This beam joins two splayed legs of a drone's landing gear and carries the body on top. Together with the legs it is the main spring in a landing, and every gram is payload lost.

Positions in mm from the beam's centre:
- Body: two round seats 45 across on top, 197 to each side. Each has an M8 screw from below and two 4 mm dowels 13 across from it.
- Legs: square tubes, 50 outside and 45 inside, sloping down at 44°. Their axes cross the beam's at 226. Each is held by two M8 bolts, at 205 (1 above the axis) and 253 (11 below).
- Rope lug underneath: two 6 mm holes for rivet nuts at 135 on one side, 12 across each way.
- Landing: 3.5 kN up at each foot, 534 out.
- Outdoors. 200 a year.

Between the seats the beam carries a steady 3.5 kN x (534 - 197) mm, or 1.18 kN m. It should bend and come back, so I want high yield strength: 7075-T6 box tube, 45 square with 2.5 walls.

Triangular windows in all four walls take out about 0.19 kg, three tenths of the tube. They leave diagonals 4.5 wide and unbroken corners. In the middle, where four windows meet, the section modulus is about 2,930 mm³. That gives 400 MPa, against a yield near 500.

The upper row stops before the seats, and the lower one before the lug.

The ends are mitred to 44° and skimmed by 0.15 a side, so that they slide into the legs' 45 mm bore. Holes of 16 mm underneath let the seats' screws in.

The tube is sawn, then each wall is milled in its own set-up.

The part in CadQuery (millimetres):

```python
"""Gear beam."""

import math
import cadquery as cq

SIDES = (-1, 1)
CLEAR = {3: 3.4, 4: 4.5, 5: 5.5, 6: 6.6, 8: 9}


def corners(a, b):
    return [(s * a, t * b) for s in SIDES for t in SIDES]


DOWEL_D = 4
TUBE_WALL = 2.5
PUCK_X = 197
PUCK_DOWEL_Y = 13  # two dowels place and clock each seat
BEAM_WINDOW = (33, 21)
DIAGONAL_W = 4.5
BEAM_S = 45
LEG_S = 50
LEG_ANGLE = 44
SHOULDER_X = 226
SHOULDER_BOLTS = ((-21, 1), (27, -11))  # from the shoulder: x, z
LUG_X = 135
LUG_SCREWS = (-12, 12)


def symmetric(half):
    return [*half, *[(-x, y) for x, y in reversed(half)]]


def lattice(row, x0, x1, height, count, depth):
    """A row of triangular windows that leaves parallel-sided diagonals between two unnotched chords."""
    step = (x1 - x0) / (count + 1)
    lean = math.atan2(height, step) + math.asin(DIAGONAL_W / math.hypot(step, height))
    half = height / math.tan(lean)
    along = cq.selectors.ParallelDirSelector(row.plane.zDir)
    for k in range(count):
        x, tip = x0 + (k + 1) * step, (-1) ** k * height / 2
        row = row.polyline([(x - half, -tip), (x + half, -tip), (x, tip)]).close()
    return row.extrude(depth).edges(along).fillet(3.2)


BEAM_X = SHOULDER_X + (LEG_S / 2 - TUBE_WALL - 0.3) / math.sin(math.radians(LEG_ANGLE))  # where the mitre crosses the beam's axis
BEAM_SKIM_X, BEAM_SKIM = 160, 0.15  # the ends are skimmed to enter the legs

run = BEAM_S / 2 / math.tan(math.radians(LEG_ANGLE))
bore = BEAM_S - 2 * TUBE_WALL

# mitred square tube
beam = (
    cq.Workplane("XZ")
    .polyline(symmetric([(BEAM_X + run, -BEAM_S / 2), (BEAM_X - run, BEAM_S / 2)]))
    .close()
    .extrude(BEAM_S / 2, both=True)
    .cut(cq.Workplane("XY").box(2 * (BEAM_X + run) + 2, bore, bore))
)

# windows through the sides, then in the top and the bottom
beam = beam.cut(lattice(cq.Workplane("XZ", origin=(0, BEAM_S, 0)), -196, 196, BEAM_WINDOW[0], 11, 2 * BEAM_S))
for reach, count, way in ((180, 11, 1), (124, 7, -1)):
    beam = beam.cut(lattice(cq.Workplane("XY"), -reach, reach, BEAM_WINDOW[1], count, way * BEAM_S))

# skimmed ends
beam = beam.cut(
    cq.Workplane("XY")
    .pushPoints(corners(BEAM_SKIM_X + 100, BEAM_S / 2))
    .box(200, 2 * BEAM_SKIM, 2 * BEAM_S)
)

# shoulder bolts, through both sides
beam = beam.cut(
    cq.Workplane("XZ", origin=(0, BEAM_S, 0))
    .pushPoints([(s * (SHOULDER_X + x), z) for x, z in SHOULDER_BOLTS for s in SIDES])
    .circle(8.2 / 2)
    .extrude(2 * BEAM_S)
)

# puck screws, their access holes, dowels and lug screws, each through one wall
for points, d, way in (
    ([(s * PUCK_X, 0) for s in SIDES], CLEAR[8], 1),
    ([(s * PUCK_X, 0) for s in SIDES], 16, -1),
    (corners(PUCK_X, PUCK_DOWEL_Y), DOWEL_D + 0.1, 1),
    ([(LUG_X, y) for y in LUG_SCREWS], 6, -1),
):
    beam = beam.cut(cq.Workplane("XY").pushPoints(points).circle(d / 2).extrude(way * BEAM_S))

result = beam
```
